- What it does: forms the insulating body of a 35 kV fuse holder. It surrounds the arc liner and carries a metal fitting at each end.
- Datum: the open lower end.
- Liner: 18.8 mm outside, bonded in over the full length.
- Lower fitting: grips from 2 to 37 mm, bore 30.3 mm, with two M4 set screws on top at 11 and 28 mm, whose points need seats.
- Upper fitting: covers the last 24 mm, up to 590 mm, bore 30.3 mm, with two opposed M5 screws at 578 mm, level with the tube's sides.
- Loads: about 140 N·m of bending at the lower fitting when the holder drops on its stop; gas pressure when the fuse clears.
- Sun, rain, -40 to +40 °C.
- Volume: 3,000 a year.

Between the fittings the tube must stand 35 kV from the moment the arc goes out until the holder drops, so metal is out. Filament-wound glass-epoxy has fibres round the bore against gas pressure and enough strength in bending. It comes as long stock, is sawn to 590 mm and painted against the sun. That leaves 529 mm of bare insulation between the fittings.

The outside is 30 mm, which leaves 0.15 mm all round for the bond in each fitting. The 19 mm bore leaves 0.1 mm round the liner. The section modulus is π(30⁴ - 19⁴)/(32 x 30) = 2,220 mm³, so the drop's 140 N·m gives 63 MPa.

The screws lock the fittings in blind dimples, so no hole opens into the bore. Those for the set screws are 4.2 mm across and 1 mm deep; those for the M5 screws are 5.2 mm and 2.5 mm. With the drill's cone, the deeper pair still leaves 1.4 mm of wall.

The model, in CadQuery:

```python
"""Fuse tube."""

import cadquery as cq

TUBE_D = 30
TUBE_LENGTH = 590
TUBE_BORE = 19
RIDGE_SCREWS = (11, 28)
RING_X = 566
RING_SCREW_X = 12
SET_DIMPLE_D, SET_DIMPLE, RING_DIMPLE_D, RING_DIMPLE = 4.2, 1, 5.2, 2.5  # seats of the ferrules' screws in the tube's wall
DRILL_POINT = 0.3
DIMPLES = [*[(0, x, SET_DIMPLE_D, SET_DIMPLE) for x in RIDGE_SCREWS],
           *[(turn, RING_X + RING_SCREW_X, RING_DIMPLE_D, RING_DIMPLE) for turn in (90, -90)]]


def tube(outside, bore, length):
    return cq.Workplane("XY").circle(outside / 2).circle(bore / 2).extrude(length)


def dimple(d, depth):
    outside = TUBE_D / 2
    return (
        cq.Workplane("XY")
        .polyline([
            (outside, 0),
            (outside, d / 2),
            (outside - depth, d / 2),
            (outside - depth - DRILL_POINT * d, 0),
        ])
        .close()
        .revolve(360, (0, 0, 0), (1, 0, 0))
    )


shell = tube(TUBE_D, TUBE_BORE, TUBE_LENGTH)
for turn, x, d, depth in DIMPLES:
    shell = shell.cut(dimple(d, depth).rotate((0, 0, 0), (0, 0, 1), turn).translate((0, 0, x)))

result = shell
```
